- Drives a one-tonne carriage along a toothed rack at 1.5 m/s while its shaft turns at 300 rpm.
- Rack: module 3, 20° pressure angle, helix 19.528° left-hand (seen from the pinion, the teeth lean to the left as they rise), hardened. Its teeth span heights 0 to 29 mm (datum: the rack's underside).
- Shaft: hangs down from a gearbox, 40 mm in diameter, with a 12 mm wide key 40 mm long that stands 3 mm proud. Its shoulder, 48 mm across, is at height 51 mm; its end is at 2 mm.
- A 52 mm washer and an M12 screw in the shaft's end hold the pinion up against the shoulder.
- The distance from shaft to rack can be set to suit.
- Thrust: 5.6 kN continuous, 9 kN peak, both ways.
- Room: a guard 57 mm from the axis on either side.
- Oiled by a felt wheel; some chips get in.
- 60 a year.

1.5 m/s at 300 rpm means 300 mm a turn. Thirty teeth of module 3 at this helix have a pitch radius of 45 / cos 19.528° = 47.75 mm, which gives just that. The tips reach 50.7 mm and clear the guard. The rack is left-hand, so the pinion is right-hand.

Teeth 30 mm wide, from height 1 to 31 mm, cover nearly all of the rack. At the 9 kN peak, root bending is about 9,000 / (28 × 3 × 0.36) = 300 MPa. That, and running against a hardened rack, calls for 16MnCr5, hobbed and case-hardened.

A 64 mm hub, 20 mm long, carries the bore up to the shaft's shoulder. The pinion is 50 mm long on 49 mm of shaft, so the end washer clamps the pinion and not the shaft. Between the keyway's corners and the hub's surface about 8 mm of steel remain. The keyway runs right through, so it can be broached. The bore is ground after hardening, which makes the teeth run true to the shaft.

CAD program (CadQuery, mm):

```python
"""Track pinion, hub upward. z = 0 is its lower face, 1 mm above the rack's underside."""

import math
import cadquery as cq

LEAD_IN = 0.5  # chamfer on bores and shaft ends
KEY_PROUD = 3  # DIN 6885: how far a key of that width stands out of its shaft
MODULE, TEETH, FACE_WIDTH, HELIX = 3, 30, 30, 19.528  # 300 mm a turn
BACKLASH = 0.1
BORE, KEY, HUB_TOP, HUB_OUTSIDE = 40, 12, 50, 64

pitch_radius = MODULE * TEETH / 2 / math.cos(math.radians(HELIX))
tip_radius = pitch_radius + MODULE
keyway_top = BORE / 2 + KEY_PROUD + 0.3


def tooth_gap(module, teeth, helix=0.0):
    """Corner points of the gap between two involute teeth of 20 degrees, about +x."""
    lean = math.cos(math.radians(helix))
    r, angle = module * teeth / 2 / lean, math.atan(math.tan(math.radians(20)) / lean)
    flank = []
    for height in (-1.25, -0.8, -0.4, 0, 0.4, 0.8, 1.25):
        radius = r + height * module
        here = math.acos(min(1, r * math.cos(angle) / radius))
        half = math.pi / 2 / teeth + BACKLASH / 2 / r - (math.tan(angle) - angle) + (math.tan(here) - here)
        flank.append((radius * math.cos(half), radius * math.sin(half)))
    return [(x, -y) for x, y in flank], flank[::-1]


# Half section (r, z) of the turned blank
blank = (
    cq.Workplane("XZ")
    .polyline([
        (BORE / 2 + LEAD_IN, 0),
        (tip_radius - LEAD_IN, 0),
        (tip_radius, LEAD_IN),
        (tip_radius, FACE_WIDTH - LEAD_IN),
        (tip_radius - LEAD_IN, FACE_WIDTH),
        (HUB_OUTSIDE / 2, FACE_WIDTH),
        (HUB_OUTSIDE / 2, HUB_TOP - LEAD_IN),
        (HUB_OUTSIDE / 2 - LEAD_IN, HUB_TOP),
        (BORE / 2 + LEAD_IN, HUB_TOP),
        (BORE / 2, HUB_TOP - LEAD_IN),
        (BORE / 2, LEAD_IN),
    ])
    .close()
    .revolve(360, (0, 0), (0, 1))
)

# The gaps of the helical gear; one lies on +x in the middle of the face
width = FACE_WIDTH + 2
twist = math.degrees(width * math.tan(math.radians(HELIX)) / pitch_radius)
left, right = tooth_gap(MODULE, TEETH, HELIX)
gap = (
    cq.Workplane("XY", origin=(0, 0, -1))
    .transformed(rotate=(0, 0, -twist / 2))
    .moveTo(*left[0])
    .spline(left[1:], includeCurrent=True)
    .lineTo(*right[0])
    .spline(right[1:], includeCurrent=True)
    .close()
    .twistExtrude(width, twist)
    .val()
)
gaps = cq.Compound.makeCompound(
    [gap.rotate(cq.Vector(0, 0, 0), cq.Vector(0, 0, 1), 360 * k / TEETH) for k in range(TEETH)]
)

keyway = cq.Workplane("XY").box(keyway_top, KEY, HUB_TOP, centered=(False, True, False))

result = blank.cut(gaps, clean=False).cut(keyway)
```
